- Carries the small stepper motor that turns a soldering head through a toothed belt. The belt is tensioned by moving the motor.
- Datum: axis of the driven shaft at the belt's mid-height; x right, y to the rear, z up.
- Motor: 42 mm square, shaft down, at x 26.2, y 15.2; flange face at z 17. Pilot 22 mm, M3 threads on a 31 mm square.
- Slide: upright face at y 39, M4 threads at x -28 and 41, z -3.
- Driven pulley: 42 mm across, its top at z 6.
- Belt pull: up to 66 N. Tensioning needs about 1 mm of centre distance each way.
- 300 robots a year, one in each.

The motor needs a level seat and the slide an upright one, which is just what an angle profile gives. A 50 x 30 x 5 mm angle in 6063, sawn to 82 mm, needs no bending or welding, and only its holes are milled.

The 50 mm leg lies level under the motor's flange and reaches past the motor's front edge. Its underside stands 6 mm above the driven pulley. A 22.2 mm hole centres the motor, and four M3 screws come up from below.

The 30 mm leg hangs down against the slide. Its two M4 holes are slots 7.5 mm long, so the whole angle shifts 1.75 mm each way along x. The line between the two shafts lies at 30 degrees to x, so the centre distance changes by about 1.5 mm each way, enough to lay the belt on and tighten it. Washers spread the screw heads over the slots.

CAD program (FreeCAD, mm):

```python
"""R motor angle. Its origin lies on the driven shaft's axis at the height of the motor's flange face, 17 above the belt's mid-height."""

import math
import FreeCAD as App
import Part
from FreeCAD import Vector

BOTH = (-1, 1)
CLEARANCE = {3: 3.4, 4: 4.5, 5: 5.5, 6: 6.6, 8: 9}
LEAD_IN = 0.5
SEAT = 11
BLOCK_15 = dict(top=16, gap=4, width=32, length=42.1, steel=26.7, holes=(20, 25), deep=4)
BLOCK_TOP = SEAT + BLOCK_15["top"]
NEMA_17 = dict(side=42.3, length=40, holes=31, pilot=22, shaft=5, reach=24)
PILOT_PLAY = 0.2
BEAM_FACE = 183
X_POSE = -200
WING_TOP = 43
Z_FACE = BEAM_FACE - WING_TOP
SLIDER_T = 8
R_AT = (X_POSE, 66, 402)
R_BACK = Z_FACE - BLOCK_TOP - SLIDER_T - R_AT[1]
R_CENTRES = 30.3
R_MOTOR_TURN = 30
R_MOTOR_AT = (R_CENTRES * math.cos(math.radians(R_MOTOR_TURN)), R_CENTRES * math.sin(math.radians(R_MOTOR_TURN)), 87)
R_ANGLE, R_ANGLE_X, R_ANGLE_SCREWS, R_ANGLE_SLIDE = (50, 30, 5), (-34, 48), [(-28, 67), (41, 67)], 3  # it slides to tension the belt


def drill(shape, points, d, depth, lead_in=0):
    """Holes sunk into the face that looks up."""
    for p in points:
        shape = shape.cut(Part.makeCylinder(d / 2, depth, p - Vector(0, 0, depth)))
        if lead_in:
            shape = shape.cut(Part.makeCone(d / 2, d / 2 + lead_in, lead_in, p - Vector(0, 0, lead_in)))
    return shape


def motor_screws(motor, z, at=(0, 0)):
    half = motor["holes"] / 2
    return [Vector(at[0] + i * half, at[1] + j * half, z) for i in BOTH for j in BOTH]


def slot(x, z, width, height, r):
    """A rounded slot through the upright wall, centred on x and z."""
    box = Part.makeBox(width, wall, height, Vector(x - width / 2, R_BACK - wall, z - height / 2))
    return box.makeFillet(r, [e for e in box.Edges if e.BoundBox.YLength > wall / 2])


(long, short, wall), (x, y, top) = R_ANGLE, R_MOTOR_AT
section = [(R_BACK, 0), (R_BACK - long, 0), (R_BACK - long, -wall), (R_BACK - wall, -wall), (R_BACK - wall, -short), (R_BACK, -short)]
outline = Part.makePolygon([Vector(R_ANGLE_X[0], v, w) for v, w in section + section[:1]])
angle = Part.Face(outline).extrude(Vector(R_ANGLE_X[1] - R_ANGLE_X[0], 0, 0))
angle = drill(angle, [Vector(x, y, 0)], NEMA_17["pilot"] + PILOT_PLAY, wall, LEAD_IN)
angle = drill(angle, motor_screws(NEMA_17, 0, (x, y)), CLEARANCE[3], wall)
for u, z in R_ANGLE_SCREWS:
    angle = angle.cut(slot(u, z - top, CLEARANCE[4] + R_ANGLE_SLIDE, CLEARANCE[4], 2))

result = angle
Part.show(result)
```
